- A machine's short front foot tubes end in a slope, and this part closes that open end.
- The tube is 140 mm wide and 70 mm high with a 4 mm wall. It is cut at 30 degrees to its underside, so the sloping face measures 140 x 140 mm.
- The slope faces the operator, just above the floor, and will be stepped on: 1,000 N, also at the part's side edge.
- Nothing stands within 100 mm on either side of the tube.
- Chips and oil mist fall on it.
- Two per machine, 80 a year.

It has to close a sloping tube end and stand a foot on its edge. A flat plate does both: S235, 4 mm thick, cut by laser to 200 x 136 mm and welded on.

The plate starts at the slope's lower edge and ends 4 mm short of its upper edge, which leaves a step for the weld there. It stands out 30 mm on each side of the tube, so the side seams are fillets in an open corner.

A foot on that overhang gives 1,000 x 30 = 30 N m at the tube's side. Over the plate's length the section modulus is 136 x 4² / 6 = 363 mm³, so the stress is 83 MPa.

The two lower corners, which point at the operator's shoes, are rounded to 14 mm. The upper ones have 3 mm.

The part in CadQuery (millimetres):

```python
"""Ledge."""

import cadquery as cq

LEDGE_WIDTH, LEDGE_LENGTH, CAP_T = 200, 136, 4

result = (
    cq.Workplane("XY")
    .box(LEDGE_WIDTH, LEDGE_LENGTH, CAP_T, centered=(True, False, False))
    .edges("|Z and <Y")
    .fillet(14)
    .edges("|Z and >Y")
    .fillet(3)
)
```
